Each phase of a motor's winding begins at a bare 1.2 mm coil end, which has to be joined to a stranded 1.5 mm² supply lead for 8.1 A and short peaks of 27 A. The coil end stands upright 57.8 mm from the ring's centre, and the lead arrives along the same radius from the inside; another conductor's end reaches out to 48.2 mm, and an insulating wall begins at 59.8 mm. Three phases make 30,000 pieces a year, and the joint is later buried in resin, so it can't be reworked.

The stranded lead is best crimped, where the joint can be checked before it is buried, and the solid coil end is best soldered. One piece of 0.8 mm copper does both. It is stamped on a carrier and tinned.

A 3.4 mm eye with a 1.6 mm hole drops over the coil end and stops 0.3 mm short of the wall. From it a shank 1.6 mm wide runs inward; its 1.28 mm² is more than the coil wire's 1.13 mm².

A wing on the shank's edge is curled through 290 degrees into a barrel 5 mm long with a 1.6 mm bore. The opening that remains lets the barrel close on the strands. It starts at 49.5 mm, clear of the inner conductor, and points along the radius, so the lead enters straight.

The part in build123d (millimetres):

```python
"""Phase tab. Its barrel is crimped on the lead before the tab is fitted."""

from build123d import *

START_R = 57.8
STRIP_T = 0.8
EYE_D, EYE_HOLE = 3.4, 1.6
BARREL_R, BARREL_L, BARREL_BORE, BARREL_CURL = 49.5, 5, 1.6, 290  # the tab's crimp barrel for 1.5 mm2
BARREL_AXIS = BARREL_BORE / 2 + STRIP_T


def tab_face():
    """The flat part of the phase tab: its eye, and the shank from whose edge the barrel curls."""
    with BuildSketch() as flat:
        with Locations((0, BARREL_R)):
            Rectangle(EYE_D / 2 - 0.1, START_R - BARREL_R, align=(Align.MAX, Align.MIN))
        with Locations((0, START_R)):
            Circle(EYE_D / 2)
            Circle(EYE_HOLE / 2, mode=Mode.SUBTRACT)
    return flat.sketch


with BuildPart() as tab:
    extrude(tab_face(), amount=STRIP_T, dir=(0, 0, 1))
    with BuildSketch(Plane.YZ), Locations((BARREL_R, 0)):
        Rectangle(BARREL_L, STRIP_T, align=(Align.MIN, Align.MIN))
    revolve(axis=Axis((0, 0, BARREL_AXIS), (0, -1, 0)), revolution_arc=BARREL_CURL)

result = tab.part
```
